A robot's wrist swings in a fork. On one side of the fork, its pivot runs in a 50 × 65 × 7 ball bearing, and we need the part that holds this bearing in the fork's cheek.

Measure from the fork's centre plane. The cheek lies between 42 and 52 and has a Ø76 bore. Outside it is a flat Ø93 recess with six M4 threads on Ø84.5. The bearing occupies 43 to 50. Shims, 65 outside and 60 inside, go behind its outer ring to set the wrist's end play; allow 0.3 mm. The pivot carries four M4 heads that reach out to Ø47 and 55 mm, and these swing with it. A belt runs from 62 outward.

With the tool sideways, 380 N acts 90 mm from the pivot's axis. The two pivot bearings are 83 mm apart, so this one sees about 410 N radially, and up to 380 N endwise. The part must come out again for service. 400 a year.

The bearing has to line up with its partner across the fork, so its seat and the spigot that enters the cheek are turned in one chucking, from 6061-T6.

The spigot is Ø75.97, with 0.03 mm of play in the cheek, and 9 mm long. The bearing's seat grips by 0.02 mm and is 7.3 mm deep: 7 for the bearing and 0.3 for the shim. That leaves a 5.5 mm wall, plenty for 410 N.

Behind the shim the bore narrows to Ø60. This lip takes the endwise load, and still lets the pivot's screw heads swing with more than 6 mm to spare. A Ø92 flange, 5 mm thick, is held by six M4 screws; with their 4 mm heads it ends at 61, just short of the belt.

A close spigot with a pressed-in bearing won't pull out by hand. Two M4 threads through the flange let screws jack it off the cheek.

CAD program (OpenSCAD, mm):

```openscad
// Cheek housing.

$fn = 180;

LEAD_IN = 0.5;
SLIP = 0.03;
TIGHT = 0.02;
CLEAR = 4.5;  // for an M4 screw
CHEEK_SEAT = 52;
CHEEK_BEARING = [50, 65, 7];  // bore, outside diameter, width
CHEEK_BORE = 76;
CARRIER_FLANGE = 92;
CARRIER_T = 5;
CARRIER_BOLTS = [84.5, 6, 4];  // bolt circle, count, thread

SHIM_T = 0.3;
CARRIER_TOP = CHEEK_SEAT + CARRIER_T;
CHEEK_BEARING_Y = 43;
CHEEK_LIP = CHEEK_BEARING[1] - 5;

eps = 0.01;

// The places of a bolt circle.
module circle_of(d, count, start = 0) {
    for (k = [0 : count - 1])
        rotate([0, 0, start + 360 * k / count])
            translate([d / 2, 0, 0])
                children();
}

// A hole through the carrier flange.
module flange_hole(d) {
    translate([0, 0, CHEEK_SEAT - eps])
        cylinder(d = d, h = CARRIER_T + 2 * eps);
}

// The turned piece, each standing edge broken by a lead-in.
module turned() {
    spigot = (CHEEK_BORE - SLIP) / 2;
    flange = CARRIER_FLANGE / 2;
    seat = (CHEEK_BEARING[1] - TIGHT) / 2;
    lip = CHEEK_LIP / 2;
    shoulder = CHEEK_BEARING_Y + CHEEK_BEARING[2] + SHIM_T;

    rotate_extrude()
        polygon([
            // outside
            [spigot - LEAD_IN, CHEEK_BEARING_Y],
            [spigot, CHEEK_BEARING_Y + LEAD_IN],
            [spigot, CHEEK_SEAT],
            [flange - LEAD_IN, CHEEK_SEAT],
            [flange, CHEEK_SEAT + LEAD_IN],
            [flange, CARRIER_TOP - LEAD_IN],
            [flange - LEAD_IN, CARRIER_TOP],
            // inside
            [lip + LEAD_IN, CARRIER_TOP],
            [lip, CARRIER_TOP - LEAD_IN],
            [lip, shoulder + LEAD_IN],
            [lip + LEAD_IN, shoulder],
            [seat, shoulder],
            [seat, CHEEK_BEARING_Y + LEAD_IN],
            [seat + LEAD_IN, CHEEK_BEARING_Y]
        ]);
}

difference() {
    turned();

    // cheek screws
    circle_of(CARRIER_BOLTS[0], CARRIER_BOLTS[1], start = 30)
        flange_hole(CLEAR);

    // jacking threads
    circle_of(CARRIER_BOLTS[0], 2)
        flange_hole(CARRIER_BOLTS[2]);
}
```
